- A stack of these makes the 80 mm long core of a magnet rotor: 3,000 cores a year, preferably from one tool.
- Shaft: 36.06 mm, with a 10 mm wide key whose top is 21.0 mm from the axis. The core slides on and is glued.
- Magnets: two rows of eight, each 40 mm long, covering 42° on an inner radius of 29 mm, on a 0.05 mm glue line.
- One row sits 3.75° to one side of the key, the other 3.75° to the other side.
- The magnets must be placed by the core itself, without a jig for their angles.
- Torque 19.3 N m peak; top speed 3,000 rpm.
- The flux is nearly steady, with some ripple from the stator's teeth.

A solid core would need its magnet stops and keyway milled. Stamped sheets carry both at no extra cost, and 0.5 mm strip keeps down the loss from tooth ripple. M400-50A is ample for a nearly steady flux.

The outside radius is 28.95 mm, which leaves the glue line. Eight ribs, 1.3 mm wide and 1 mm high, stand between the magnets. The 3° gap at 29 mm radius is 1.52 mm, so each magnet has about 0.1 mm of play a side. The ribs' roots are rounded by 0.25 mm, so the magnets' inner edges must be rounded or chamfered by at least 0.2 mm: a sharp edge would meet the root after 0.01 mm.

The ribs are set 3.75° off the symmetrical position about the keyway. Half the sheets are simply turned over, which moves the second row by 7.5°. One die therefore makes both rows.

The bore is 36.10 mm, 0.04 loose on the shaft, and the keyway is 10.04 mm wide. Its top at 21.3 mm clears the key and leaves 7.1 mm of iron at its corners.

The part in FreeCAD (millimetres):

```python
"""Rotor sheet. Its ribs space the magnets. They stand half the skew off the symmetrical position about the keyway, so the sheets of the second row are the same, turned over."""

import FreeCAD as App
import Part
from FreeCAD import Vector

SLIP = 0.04
SHRINK = 0.06
SHEET_T = 0.5
CORE_D, CORE_SEAT = 58, 36
POLES = 8
SKEW = 7.5
RIB_W, RIB_H, RIB_R, GLUE_GAP = 1.3, 1, 0.25, 0.05  # a magnet lies between two ribs with 0.1 of play a side
CORE_KEY = (10, 8, 70)
CORE_KEYWAY_TOP = 21.3
Z = Vector(0, 0, 1)


def upright_edges(shape):
    return [e for e in shape.Edges if abs(e.CenterOfMass.z - SHEET_T / 2) < 0.001]


r = CORE_D / 2 - GLUE_GAP
rib = Part.makeBox(2 * RIB_H, RIB_W, SHEET_T, Vector(r - RIB_H, -RIB_W / 2, 0))
ribs = [rib.rotated(Vector(), Z, i * 360 / POLES) for i in range(POLES)]
sheet = Part.makeCylinder(r, SHEET_T).multiFuse(ribs).removeSplitter()
# the corners of the ribs and their roots on the circle
sheet = sheet.makeFillet(RIB_R, upright_edges(sheet))
sheet = sheet.rotated(Vector(), Z, 180 / POLES - SKEW / 2)

bore = Part.makeCylinder((CORE_SEAT + SHRINK + SLIP) / 2, SHEET_T)
keyway_w = CORE_KEY[0] + SLIP
keyway = Part.makeBox(keyway_w, CORE_KEYWAY_TOP, SHEET_T, Vector(-keyway_w / 2, 0, 0))
keyway = keyway.makeFillet(0.3, upright_edges(keyway))
sheet = sheet.cut(bore).cut(keyway).removeSplitter()

result = sheet
Part.show(result)
```
